A parts cart has to know whether its wire basket is in place, and an M12 inductive sensor with 4 mm range on all metals looks straight up at the basket's centre, its face 6 mm above the surface on which the basket stands. Design the target that it sees: it belongs to the basket, whose nearest members are two parallel 8 mm stainless wires lying on that surface, 60 mm to either side of the centre. The basket can shift 1 mm each way, parts hang no lower than 25 mm above the surface, coolant drips on everything, and 60 targets are needed a year.

The wires are 120 mm apart, so the sensor sees only air between them. A flat strip laid across both fills the gap. Its underside rests on the wires, 8 mm above the surface, which puts it 2 mm from the sensor's face, half of the 4 mm range.

I cut it by laser from 2 mm 304, which welds to the stainless wires and stands coolant. Its top is then 10 mm above the surface, 15 mm below the parts.

The strip is 136 mm long, so it reaches 4 mm past the outside of each wire and leaves room for the weld. At 30 mm wide it covers the 12 mm sensor with 9 mm to spare on each side, far more than the basket's 1 mm of play. The corners are rounded to 4 mm for the hands that clean the basket.

The part in build123d (millimetres):

```python
"""Sensor flag. z = 0 is its underside, 8 mm above the surface on which the basket stands; x runs from wire to wire."""

from math import acos, sin, tan
from build123d import *

SKIN = 2
CROSS_WIRE_XS = range(-300, 301, 120)
PLAN = Plane.XY


def outline(points, radii=0, plane=PLAN):
    """A polygon with a radius at each corner."""
    radii = radii if isinstance(radii, list) else [radii] * len(points)
    with BuildSketch(plane) as sketch:
        with BuildLine():
            add(rounded_path([Vector(*p) for p in points], radii, True))
        make_face()
    return sketch.sketch


def rounded_path(points, radii, closed=False):
    """Lines and tangent arcs along a row of points."""
    ends, arcs, count = [], [], len(points)
    for k, (p, r) in enumerate(zip(points, radii)):
        if not r:
            ends.append((p, p))
            continue
        back, on = (points[k - 1] - p).normalized(), (points[(k + 1) % count] - p).normalized()
        half = acos(back.dot(on)) / 2
        ends.append((p + back * (r / tan(half)), p + on * (r / tan(half))))
        arcs.append(Edge.make_three_point_arc(ends[-1][0], p + (back + on).normalized() * (r / sin(half) - r), ends[-1][1]))
    runs = [(a[1], b[0]) for a, b in zip(ends, ends[1:] + ends[:closed])]
    return Wire.combine(arcs + [Edge.make_line(a, b) for a, b in runs if (b - a).length > 1e-6])[0]


def rectangle(length, width, r=0, at=(0, 0), plane=PLAN):
    return outline([(at[0] + s * length / 2, at[1] + t * width / 2) for s, t in ((-1, -1), (1, -1), (1, 1), (-1, 1))], r, plane)


def prism(sketch, plane, a, b, mode=Mode.ADD):
    """Extrudes a sketch that lies on the plane from a to b along its normal."""
    extrude(sketch.moved(Location(plane.z_dir * a)), b - a, dir=plane.z_dir, mode=mode)


with BuildPart() as part:
    prism(rectangle(CROSS_WIRE_XS.step + 16, 30, 4), PLAN, 0, SKIN)

result = part.part
```
